An upper deck in a laboratory instrument carries about 17 kg on four 20 mm columns, 285 mm above the base. One more support is needed near its front right corner, which also closes the right end of the opening where microplates move, and carries a water line.

Measure back from the deck's front edge, and up from the base. The 12 mm base has 5.5 mm holes at -25 and 40 mm, and the 8 mm deck at 15 and 45 mm, all in one line from front to back. Moving frames come within 30 mm to the left of that line, and a cabinet upright ends at -48 mm. On the left face, M3 screws hold two tube clips: at 0 mm, 212 mm up, and at 16 mm, 106 mm up. The slides push the deck back and forth with 20 N. Build 40 a year, for a room at 15 to 30 °C.

A flat plate does all three jobs: it props the deck, closes the side and gives the clips a face. It is 104 mm deep, from 2 mm behind the upright to 58 mm behind the deck's edge, so it takes in all four screw positions.

Strength is no issue, since even the whole deck would press with only 170 / (104 x 10) = 0.16 N/mm². The depth pays off against the 20 N from front to back. In that direction the section has 10 x 104³ / 12 = 937,000 mm⁴, about 30 times that of the four columns together.

The 10 mm thickness leaves 2.5 mm of metal on each side of the M5 threads in the end faces. They are 10 mm deep, for screws that enter by 8 mm. The height is 285 mm, the same as the columns, as any difference would bend the deck. The plate is sawn from 6061 flat bar, and its two ends are milled to the columns' length within 0.05 mm, which a saw can't hold. Then it is drilled and tapped in a jig, tumbled and anodised. The M3 clip holes go right through.

The part in CadQuery (millimetres):

```python
"""Side plate. Closes the right end of the microplates' opening, and helps to carry the deck.

y runs back, with the deck's front edge at 60; z runs up, with the top of the base at 50.
"""

import cadquery as cq

UP = 1
DOWN = -1
METRIC = {2: (0.4, 2.4, 4.5), 2.5: (0.45, 2.9, 5), 3: (0.5, 3.4, 6), 4: (0.7, 4.5, 8), 5: (0.8, 5.5, 10), 6: (1, 6.6, 11)}  # pitch, clearance, counterbore

FLOOR = 50
UPRIGHT_T = 10
BED_T = 12
CARRIAGE_TOP = 21
AXIS_H = BED_T + CARRIAGE_TOP
CLIP_EYE = (10, 0, 5.5)
FLIP_Z = 249
WRIST_HALF = 13
WRIST_ARM_T = 6
SHIM_T = 1
DECK = FLIP_Z + WRIST_HALF + WRIST_ARM_T + SHIM_T + 2 * AXIS_H
SIDE_X, SIDE_Y, SIDE_FEET, SIDE_HEAD, LOOP_TOP, LOOP_FILTER = 188, (14, 118), (35, 100), (75, 105), (60, 272), (86, 156)


def tapped(size, way, level, points, depth):
    """A blind thread, drilled three pitches deeper."""
    pitch = METRIC[size][0]
    places = cq.Workplane("XY", origin=(0, 0, level)).pushPoints(points)
    thread = places.circle(size / 2).extrude(way * depth)
    drill = places.circle((size - pitch) / 2).extrude(way * (depth + 3 * pitch))
    return thread.union(drill)


def side_screws(ys):
    return [(SIDE_X + UPRIGHT_T / 2, y) for y in ys]


SIDE_CLIPS = [(LOOP_TOP[0], LOOP_TOP[1] - CLIP_EYE[0]), (LOOP_FILTER[0] - CLIP_EYE[0], LOOP_FILTER[1])]

result = (
    cq.Workplane("XY", origin=(SIDE_X, SIDE_Y[0], FLOOR))
    .box(UPRIGHT_T, SIDE_Y[1] - SIDE_Y[0], DECK - FLOOR, centered=False)
    .cut(tapped(5, UP, FLOOR, side_screws(SIDE_FEET), 10))
    .cut(tapped(5, DOWN, DECK, side_screws(SIDE_HEAD), 10))
    .cut(cq.Workplane("YZ", origin=(SIDE_X, 0, 0)).pushPoints(SIDE_CLIPS).circle(3 / 2).extrude(15))
)
```
